Beside the door of a vacuum chamber, a gap to the cabinet's left front post has to be closed, so that hands and dropped tools stay out of the machinery behind; the cover meets nothing worse than a push of 50 N. Take the post's inner face, the rear face of the chamber's door flange and the flange's mid-height as datums. The chamber's side is 122.5 mm from the post and the flange's edge 97.5 mm; two hinge blocks on that edge come within 58 mm of the post and start 1 mm in front of the flange's rear face; the post has M5 threads 11.5 mm in front of that face, 120 mm above and below mid-height; and other covers begin 250.5 mm above and below. Forty are needed a year.

The hinge blocks decide where the cover runs. Level with the flange it would need notches round them, so it passes 1.5 mm behind the flange as a plain rectangle. It reaches 23 mm in behind the flange's edge, which hides the gap, and stops 2 mm from the chamber, so the two never touch.

It is one angle of 2 mm DC01, laser cut, bent and powder coated. The wall is 120.5 mm wide and 500 mm high, 0.5 mm short of the covers above and below. A 25 mm leg lies on the post, with two 5.5 mm holes for M5 screws. The leg points forward, because behind the wall its screws couldn't be reached from the front.

The wall is held along one side only. A push of 50 N spread along its free edge bends it by 50 x 118³/(3 x 210,000 x 333) = 0.4 mm. A hand pushes in one place, at worst at the wall's top or bottom beside the flange's edge, 95 mm from the bend; the free edge itself is out of reach behind the flange. Spreading at 45°, such a push is carried by a triangle 95 mm wide at the bend, which gives 50 x 95³/(2 x 210,000 x 63) = 1.6 mm; the leg's end, 130 mm past its screw, twists too and may more than double that. The stress in the triangle is 6 x 50 x 95/(95 x 2²) = 75 MPa, and DC01 yields at 140 MPa or more.

But the leg is held only by its screws, and nearly the whole moment, 50 x 95 = 4,750 Nmm, goes to the nearer one. Spreading at 45° from the screw's 9.5 mm head over the 11 mm between screw and bend, it is carried by 32 mm of sheet, at 6 x 4,750/(32 x 2²) = 223 MPa. So the wall as drawn may stay bent there. A second fold wouldn't relieve that spot; the sheet must be S355MC instead of DC01, which yields at 355 MPa or more and is cut, bent and coated alike.

The model, in CadQuery:

```python
"""Left wall.

x points forward from the wall's rear face, 3.5 mm behind the rear face of the door flange.
y = 0 is the cabinet's middle, and the post's inner face is y = -280. z = 0 is the flange's mid-height.
"""

import cadquery as cq

CLEAR = {3: 3.4, 4: 4.5, 5: 5.5, 6: 6.6, 8: 9}  # clearance holes
WIDTH = 710
POST = 75
SIDE_Y = WIDTH / 2
BAY_Y = SIDE_Y - POST
WALL_T = 2
CHAMBER_R = 152.5
CHAMBER_H = 457
SHELL_T = 5
PLATE_T = 20

SIDE_WALL_H = CHAMBER_H + 2 * PLATE_T + 4
WALL_SCREWS = [(15, -120), (15, 120)]


def make_side_wall():
    end = -CHAMBER_R - SHELL_T - 2
    wall = (
        cq.Workplane("XY")
        .polyline([
            (0, -BAY_Y),
            (25, -BAY_Y),
            (25, WALL_T - BAY_Y),
            (WALL_T, WALL_T - BAY_Y),
            (WALL_T, end),
            (0, end),
        ])
        .close()
        .extrude(SIDE_WALL_H / 2 - 0.5, both=True)
    )
    # the inside radius is one thickness
    wall = wall.edges(cq.selectors.NearestToPointSelector((WALL_T, WALL_T - BAY_Y, 0))).fillet(WALL_T)
    wall = wall.edges(cq.selectors.NearestToPointSelector((0, -BAY_Y, 0))).fillet(2 * WALL_T)

    holes = (
        cq.Workplane("XZ", origin=(0, WALL_T - BAY_Y, 0))
        .pushPoints(WALL_SCREWS)
        .circle(CLEAR[5] / 2)
        .extrude(WALL_T)
    )
    return wall.cut(holes)


result = make_side_wall()
```
